Each end of a small motor's stator core needs a part that keeps the coils off the iron and guides the wire. Heights are from the core's end face.
- Core: bore 23.4 mm; 12 teeth, 2.6 mm wide, free between 12.4 and 16.3 mm radius; two 1.1 mm locating holes, opposite each other at 19.6 mm radius, in line with a slot.
- Slot liners of 0.2 mm film stand 1.6 mm out of the core along the teeth.
- Each tooth takes 80 turns of wire, 0.25 mm over its enamel, laid by needle.
- At one end, twelve 0.5 mm square pins, 5 mm long, stand at 16.9 mm radius behind the teeth. The wire is wrapped on them; they reach 5.8 mm high, through a ring-shaped board that rests at 4.5 mm.
- Housing legs leave 35.2 mm across; in line with the locating holes 42 mm is free.
- About 115 °C in service; resin is moulded round it later.
- 120,000 a year.

One moulding in PBT-GF30 V0 serves both ends; the pin holes simply stay empty at one of them.

A finger lies on each tooth, as wide as the tooth. Its sides are straight for 1.6 mm, so the liners lap them fully, and then round over at 0.5 mm so that the wire isn't bent sharply. Inside, a fence 4.4 mm wide and 3.5 mm high keeps the turns out of the bore. Outside, a 35.1 mm ring holds them back and carries the board at 4.5 mm.

Behind each tooth the ring has a notch, 2.4 mm wide with its floor at 3.3 mm, where the wire leaves and is wrapped. The pin holes are round, 0.65 mm, so only the corners of the square pins bite. The ring is thin there, with about 0.25 mm beside each hole, so pressing the pins needs a trial.

Two ears carry 1 mm pegs for the core's holes, which set the angle.

The model, in CadQuery:

```python
"""Insulator."""

from math import cos, radians
import cadquery as cq

DRAFT = 0.6
TEETH = 12
PITCH = 360 / TEETH
TOOTH_ANGLES = [PITCH / 2 + k * PITCH for k in range(TEETH)]
BORE_D = 23.4
TOOTH_W = 2.6
TIP_U = 12.4
YOKE_U = 16.3
ROOT_R = 6
PEG_U = 19.6
PEG_D = 1
PEG_H = 1.2
LINER_OUT = 1.6
INSULATOR_D, FINGER_R, WALL_H = 35.1, 0.5, 4.5
FINGER_T = LINER_OUT + FINGER_R
FENCE_W, FENCE_H, EAR_U, EAR_W, EAR_T = 4.4, 3.5, 20.4, 2.2, 1
WRAP_U, WRAP_NOTCH_W, WRAP_FLOOR = 16.9, 2.4, 3.3
WRAP_PIN_L = 5
WRAP_HOLE_D = 0.65
RING_T = 0.8
FOOT_OUT = 0.5
WRAP_PIN_Z = WALL_H + RING_T + FOOT_OUT - WRAP_PIN_L
BASE = (True, True, False)


def make_insulator():
    """Its wall, fingers and fences stand on the core's end, behind the liners' overhang. The winding pins go into the rear one."""
    finger = (
        cq.Workplane()
        .box(YOKE_U - TIP_U + 0.6, TOOTH_W, FINGER_T, centered=(False, True, False))
        .edges("|X and >Z")
        .fillet(FINGER_R)
        .translate((TIP_U - 0.3, 0, 0))
    )
    fence = (
        cq.Workplane()
        .box(2, FENCE_W, FENCE_H, centered=(False, True, False))
        .translate((TIP_U - 2, 0, 0))
        .cut(cq.Workplane().circle(BORE_D / 2).extrude(FENCE_H))
    )
    tooth = finger.union(fence).val()
    teeth = (
        cq.Workplane()
        .polarArray(0, TOOTH_ANGLES[0], 360, TEETH)
        .eachpoint(lambda loc: tooth.moved(loc))
    )
    yoke = (
        cq.Sketch()
        .regularPolygon(YOKE_U / cos(radians(PITCH / 2)), TEETH)
        .vertices()
        .fillet(ROOT_R)
        .reset()
    )
    wrap = cq.Workplane(origin=(0, 0, WRAP_FLOOR)).polarArray(WRAP_U, TOOTH_ANGLES[0], 360, TEETH)
    notches = wrap.box(2, WRAP_NOTCH_W, WALL_H, centered=BASE)
    holes = wrap.circle(WRAP_HOLE_D / 2).extrude(WRAP_PIN_Z - WRAP_FLOOR)
    pegs = (
        cq.Workplane()
        .pushPoints([(PEG_U, 0), (-PEG_U, 0)])
        .circle(PEG_D / 2)
        .extrude(-PEG_H)
    )
    return (
        cq.Workplane()
        .circle(INSULATOR_D / 2)
        .extrude(WALL_H, taper=DRAFT)
        .union(cq.Workplane().box(2 * EAR_U, EAR_W, EAR_T, centered=BASE))
        .cut(cq.Workplane().placeSketch(yoke).extrude(WALL_H, taper=-DRAFT))
        .union(teeth)
        .cut(notches)
        .cut(holes)
        .union(pegs)
    )


result = make_insulator()
```
